- A small drone's forward camera looks out through a soft foam bumper. This part finishes and protects the lens's front end.
- Datum: the front end of the lens barrel, on its axis.
- Barrel: 14 mm diameter. The glass's recess is 11 mm across and must stay in view.
- Foam opening: 19.4 mm diameter. The foam's outer curve, leaving aside the opening's rounded edge, lies at least 1.7 mm ahead of the barrel's end, and the part may not stand out past it.
- A frame post begins 5.7 mm behind the barrel's end and overlaps the opening's edge.
- In a head-on bump the foam crushes and the wall can press on this part, at worst with the craft's full 80 N.
- Soot and dust, 0 to 40 °C. Stray reflections into the lens are unwelcome.
- 200 a year.

A round part that may meet a wall before the glass does is a simple turning job. I choose 6061 aluminium, anodised black against reflections.

The outside is 18.6 mm, which leaves 0.4 mm all round in the foam. A lip 1.5 mm thick covers the barrel's end and keeps the front face just inside the foam's outer curve. Its opening is 12 mm, wider than the 11 mm recess. If the wall presses with 80 N, the lip bears on π/4 × (14² − 12²) = 41 mm² of the barrel, about 2 MPa.

Behind the lip, a 14.1 mm bore 4.5 mm deep slips over the barrel with room for adhesive. The total length of 6 mm ends 1.2 mm in front of the post. Edges have 0.3 mm chamfers.

CAD program (CadQuery, mm):

```python
"""Lens bezel. Its front face is at z = 0."""

import cadquery as cq

GLUE_GAP = 0.1  # on the diameter of bonded seats
LEAD_IN = 0.3
BEZEL_D = 18.6
BEZEL_OPENING = 12
BEZEL_L = 6
BEZEL_LIP = 1.5
LENS_D = 14

seat = (LENS_D + GLUE_GAP) / 2
bezel = (
    cq.Workplane("XZ")
    .polyline([
        (BEZEL_OPENING / 2, 0),
        (BEZEL_D / 2, 0),
        (BEZEL_D / 2, BEZEL_L),
        (seat, BEZEL_L),
        (seat, BEZEL_LIP),
        (BEZEL_OPENING / 2, BEZEL_LIP),
    ])
    .close()
    .revolve(360, (0, 0, 0), (0, 1, 0))
    .faces("<Z or >Z")
    .edges()
    .chamfer(LEAD_IN)
)

result = bezel
```
